One side of a cable stripper's floor stand needs a top rail, 390 mm long over its ends, that meets a cross rail squarely at each end and rests on legs whose tops lie 40 mm below its top face. Measured from its rear end, outer face and top face, it carries a 25 mm thick roller housing with M10 threads 50 and 250 mm along and 15 mm in, the edge of a chip tray 30 mm in, and a tray stay 355 to 387 mm along, while guard sheets are held to its outer face by M6 screws 60.5, 90 and 320 mm along and 22, 20 and 20 mm down. It bears half of a 70 kg roller head and up to 1 kN along the rail, 99 mm above it, when a cable snags; the shed is dry and dusty, and 500 are needed a year.

The rail has to offer a flat seat on top and a flat face outside, so I use sharp-edged 40 x 40 x 4 angle in S235, which welds readily. Common angle has a root radius of about 6 mm, and the heads of the housing's screws, which reach to 3 mm from the outer flange, would ride on it. It is sawn, drilled, and coated with the finished stand.

Mitred ends let the top flanges of all four rails meet in one plane. The housing covers the flange from 2.5 to 27.5 mm, and the last 10 mm of its width are a ledge for the chip tray.

In reverse, the snag's moment adds 1,000 x 99 / 200 = 495 N to the front screw's 175 N of weight. Taken alone, these 670 N give 670 x 250 x 140 / 390 = 60 N m. On the 1,500 mm³ left at the hole that is 40 N/mm², far below yield.

The two housing holes are 12 mm for M10 screws. The play lets the housings keep their own spacing when the welded stand is slightly out. Three 6.6 mm holes in the outer flange take the guard's M6 screws.

The part in CadQuery (millimetres):

```python
"""Near top rail. x = 0 is the middle of its length, and its rear end is at x = -195; its outer face is y = 0 and its top face z = 0."""

import math
import cadquery as cq

ANGLE, ANGLE_WALL = 40, 4
STAND_REAR, STAND_FRONT, STAND_Y, STAND_TOP = -150, 240, 250, 575
STAND_X, STAND_L = (STAND_REAR + STAND_FRONT) / 2, STAND_FRONT - STAND_REAR
RAIL_Z = STAND_TOP - ANGLE / 2
GUARD_T = 1.2
CLEARANCE = {4: 4.5, 5: 5.5, 6: 6.6, 8: 9, 10: 11, 12: 13.5}
HOUSING_Y = 235
BASE_SCREW_X = 100
BASE_HOLE = 12  # wide, so that the tie rods space the housings, and not the welded stand
NEAR_GUARD = [(-65, 729, 60), (35, 585, 220), (268, 483, 140), (239, 462, 160), (68, 615, 380), (2, 307, 75)]
TAB_HOLE = 13
RAIL_TAB_X = -89.5
BACK_SCREWS = [(-60, RAIL_Z), (170, RAIL_Z)]
SIDES = (-1, 1)


def rail(length, top_holes, top_d, side_holes, side_d):
    """A mitred rail with its heel on x and its legs toward +y and -z. Holes: place along it, distance from the heel."""
    mitre = (
        cq.Workplane("XY")
        .polyline([(-length / 2, 0), (length / 2, 0), (length / 2 - ANGLE, ANGLE), (ANGLE - length / 2, ANGLE)])
        .close()
        .extrude(-ANGLE)
    )
    return (
        cq.Workplane("YZ")  # square root and toes, as the stock has them
        .polyline([(0, 0), (ANGLE, 0), (ANGLE, -ANGLE_WALL), (ANGLE_WALL, -ANGLE_WALL), (ANGLE_WALL, -ANGLE), (0, -ANGLE)])
        .close()
        .extrude(length / 2, both=True)
        .intersect(mitre)
        .copyWorkplane(cq.Workplane("XY"))
        .pushPoints(top_holes)
        .hole(top_d, ANGLE_WALL)
        .copyWorkplane(cq.Workplane("XZ"))
        .pushPoints([(x, -offset) for x, offset in side_holes])
        .hole(side_d, ANGLE_WALL)
    )


def guard_screw(x, inset):
    """The screw at x on the guard's straight rear run, inset from its rim."""
    (ax, az, ar), (bx, bz, br) = NEAR_GUARD[-1], NEAR_GUARD[0]
    out = math.atan2(bz - az, bx - ax) + math.acos((ar - br) / math.hypot(bx - ax, bz - az))
    return x, az + (ar - inset - (x - ax) * math.cos(out)) / math.sin(out)


side = -1

result = rail(
    STAND_L,
    [(side * (STAND_X - s * BASE_SCREW_X), STAND_Y - HOUSING_Y) for s in SIDES],
    BASE_HOLE,
    [(side * (STAND_X - x), STAND_TOP - z) for x, z in BACK_SCREWS + [guard_screw(RAIL_TAB_X, GUARD_T + TAB_HOLE)]],
    CLEARANCE[6],
)
```
